Above each propeller of a 29 g toy quadcopter sits a guard that keeps a flat hand or a ceiling off the blades, lets the air through and comes off with a screwdriver. Measured from the propeller's axis and the top edge of its duct (z up, mm), the duct is 17.9 in outer radius and 16.7 in bore; three lugs, 120° apart at radius 18.7, have their tops at z −2.8 and stand in gaps 2.8 wide; a 1.2 mm screw rises 2.5 above each; and the propeller is 31 across, its hub 6 wide and up to z 2.2. The aircraft may fall 1 m upside down, and with four guards on each, 400,000 are needed a year.

PP takes knocks without cracking, and at 400,000 a year a mould without slides pays, so the two halves meet on a dome through the middle of the spokes.

Six spokes, 0.8 mm wide and 1.0 mm high, rise from the rim to a centre ring whose top is 7 mm above the duct and whose underside clears the hub by nearly 4 mm. Spokes and ring cover (56 + 23) / 887 mm², about 9 % of the opening. A fingertip can still pass between them; closer spokes would cost lift.

The rim is 1.1 mm wide and lies 0.05 mm clear of the duct, so the three posts seat on their lugs first. Each post is 2.4 mm thick with a 0.95 mm pilot, 3.1 mm deep, which leaves 0.7 mm of wall round it and 0.6 mm of room beyond the screw's tip.

CAD program (build123d, mm):

```python
"""Cage. The origin lies on the propeller's axis, 22 mm below the top edge of its duct; z is up."""

import math
from build123d import *

ON_FLOOR = (Align.CENTER, Align.CENTER, Align.MIN)
ARM_ANGLE = 30
POST_ANGLE, POSTS = ARM_ANGLE + 60, 3
BAND_R = 17.9
POST_R, POST_D, POST_TOP = 18.7, 2.4, 23
LUG_TOP = 19.2
RIM_BORE_R, RIM_Z, RIM_TOP = 16.8, 22.05, 23.1
RING_BORE_R, RING_R, CAGE_TOP = 4.25, 5.05, 29
SPOKES, SPOKE_W, SPOKE_H = 6, 0.8, 1.0
KNEE, BOW, HEEL = (11.5, 28.9), (15, 26.7), (17.7, 24)  # a spoke's back: radius, z
RIM_NOTCH_W, RIM_NOTCH_H = 2.2, 0.3
CAGE_PILOT_D, CAGE_PILOT_L, CAGE_CLEAR_D = 0.95, 3.1, 1.4

with BuildPart() as cage:
    with BuildSketch(Plane.XY.offset(RIM_Z)):
        Circle(BAND_R)
        Circle(RIM_BORE_R, mode=Mode.SUBTRACT)
    extrude(amount=RIM_TOP - RIM_Z)
    fillet(cage.edges().group_by(Axis.Z)[-1].sort_by(SortBy.RADIUS)[-1], 0.25)
    with Locations((0, 0, RIM_TOP)):
        with PolarLocations(RIM_BORE_R, SPOKES):
            Box(4, RIM_NOTCH_W, 2 * RIM_NOTCH_H, mode=Mode.SUBTRACT)
    with BuildSketch(Plane.XY.offset(CAGE_TOP)) as ring:
        Circle(RING_R)
        with PolarLocations(RING_R, SPOKES):
            Rectangle(2, SPOKE_W)
        fillet([v for v in ring.vertices() if math.hypot(v.X, v.Y) < RING_R + 0.1 and abs(v.Y) > 0.01], 0.6)
        Circle(RING_BORE_R, mode=Mode.SUBTRACT)
    extrude(amount=-SPOKE_H)
    for k in range(SPOKES):
        with BuildSketch(Plane.XZ.rotated((0, 0, k * 360 / SPOKES))):
            with BuildLine():
                Polyline(KNEE, (RING_R + 1, CAGE_TOP), (RING_R + 1, CAGE_TOP - SPOKE_H), (KNEE[0] - 0.3, KNEE[1] - SPOKE_H))
                ThreePointArc((KNEE[0] - 0.3, KNEE[1] - SPOKE_H), (BOW[0] - 0.6, BOW[1] - 0.75), (RIM_BORE_R - 0.1, HEEL[1] - 0.7))
                Polyline((RIM_BORE_R - 0.1, HEEL[1] - 0.7), (RIM_BORE_R - 0.1, RIM_Z + 0.2), (BAND_R - 0.1, RIM_Z + 0.2), HEEL)
                ThreePointArc(HEEL, BOW, KNEE)
            make_face()
        extrude(amount=SPOKE_W / 2, both=True)
    with BuildSketch(Plane.XY.offset(RIM_Z)):
        with PolarLocations(POST_R, POSTS, POST_ANGLE):
            Circle(POST_D / 2)
            Rectangle(POST_R - RIM_BORE_R - 0.4, POST_D, align=(Align.MAX, Align.CENTER))
    extrude(amount=POST_TOP - RIM_Z)
    with Locations((0, 0, LUG_TOP)):
        with PolarLocations(POST_R, POSTS, POST_ANGLE):
            Cylinder(POST_D / 2, RIM_Z - LUG_TOP, align=ON_FLOOR)
            Cylinder(CAGE_PILOT_D / 2, CAGE_PILOT_L, align=ON_FLOOR, mode=Mode.SUBTRACT)
            Cone(CAGE_CLEAR_D / 2, CAGE_PILOT_D / 2, 0.3, align=ON_FLOOR, mode=Mode.SUBTRACT)

result = cage.part
```
